- Joins two folding blades to a drone's motor.
- Datum: the motor's top face, on the shaft's axis; y runs along the blades, in mm.
- Motor: a round shaft head, 15.96 across and 2.5 high; four M4 threads at (±14, ±7).
- Blades pivot at y = ±35, their middle plane 17.5 up. Each root is 36 across and 11 thick, between washers 24 across and 1.5 thick. A disc spring, 25 across and pressed to 1.15 high, lies between the upper washer and the top plate.
- Each pivot is a steel bush, 11.98 outside, clamped by an M6 bolt from above. A top plate, 3 thick and 19 wide between the pivots, holds the bushes' upper ends, with its underside at 25.65.
- The propeller must come off whole, with the plate on.
- Loads: 4.2 kN outward from each blade at 4,000 rpm; 10 N m; 260 N upward.
- Dust and spray. 8,000 a year.

The blades' pulls are large but opposed, so the hub is above all a tie between two bushes. I mill it from 6061-T6 bar, because the bush seats must be true for balance.

Each bush stands in a counterbore 2 mm deep. By leverage the hub takes some 2.3 kN of the 4.2 kN and the top plate the rest; the counterbore bears 2,300 / (12 x 2) = 96 MPa. The weakest section runs through the M4 holes beside the 16 mm bore, where about 125 mm² remain. That is 18 MPa of pull and, if the motor gave no support, about 120 MPa of bending, well under yield.

The washers' seats are 26 mm rounds at 10.5 mm, which puts the blades at 17.5 mm. Between them the bar narrows to 12 mm, so the M4 heads stand on a 6 mm pad, clear of bar and top plate, and a key reaches them. The bore centres the hub on the shaft's head. Two posts end 0.4 mm under the top plate.

The part in CadQuery (millimetres):

```python
"""Propeller hub."""

import cadquery as cq

MOTOR_TOP = 72.5
SHAFT_HEAD = (16, 2.5)
HUB_SCREW, HUB_PAD, HUB_SEAT, HUB_POST = (14, 7), 78.5, 83, 12.5  # the screws stand beside the top plate, so that the propeller goes on whole, as balanced
BLADE_BOLT = 35
ROOT_T = 11
BLADE_WASHER, DISC_SPRING = (24, 12.25, 1.5), (25, 12.2, 0.7, 1.15)  # the spring, 1.6 free, presses with 515 N, which gives 1 N m of friction
BLADE_SEAT, BUSH_SINK = 26, 2  # the bush stands in a counterbore of the hub and passes through the top plate, so its bolt bears no shear
POST_GAP = 0.4
BLADE_Z = HUB_SEAT + BLADE_WASHER[2] + ROOT_T / 2
HUB_TOP = BLADE_Z + ROOT_T / 2 + BLADE_WASHER[2] + DISC_SPRING[3]
BUSH_SEAT = 12  # reamed


def hub_levels():
    """The pad, the bar and the two posts under the top plate."""
    posts = (
        cq.Workplane("XY")
        .pushPoints([(0, HUB_POST), (0, -HUB_POST)])
        .circle(4)
        .extrude(HUB_TOP - POST_GAP - MOTOR_TOP)
    )
    lowest = (
        cq.Workplane("XY")
        .circle(20.5)
        .extrude(HUB_PAD - MOTOR_TOP)
        .union(
            cq.Workplane("XY")
            .slot2D(2 * BLADE_BOLT + BLADE_SEAT, BLADE_SEAT, 90)
            .extrude(HUB_PAD - MOTOR_TOP)
        )
        .edges("|Z")
        .filter(lambda e: 10 < abs(e.Center().y) < 20)
        .fillet(6)
    )
    bar = (
        cq.Workplane("XY")
        .rect(12, 2 * BLADE_BOLT)
        .extrude(HUB_SEAT - MOTOR_TOP)
        .union(
            cq.Workplane("XY")
            .pushPoints([(0, BLADE_BOLT), (0, -BLADE_BOLT)])
            .circle(BLADE_SEAT / 2)
            .extrude(HUB_SEAT - MOTOR_TOP)
        )
        .edges("|Z")
        .filter(lambda e: abs(abs(e.Center().x) - 6) < 0.01)
        .fillet(4.5)
    )
    return lowest, bar, posts


def make_propeller_hub():
    lowest, bar, posts = hub_levels()
    seat = cq.Workplane("XY", origin=(0, 0, HUB_SEAT - MOTOR_TOP))
    return (
        lowest.union(bar)
        .union(posts)
        .copyWorkplane(seat)
        .pushPoints([(0, 0)])
        .hole(SHAFT_HEAD[0])
        .copyWorkplane(seat)
        .rarray(2 * HUB_SCREW[0], 2 * HUB_SCREW[1], 2, 2)
        .hole(4.5)
        .copyWorkplane(seat)
        .pushPoints([(0, BLADE_BOLT), (0, -BLADE_BOLT)])
        .cboreHole(6, BUSH_SEAT, BUSH_SINK)
    )


result = make_propeller_hub()
```
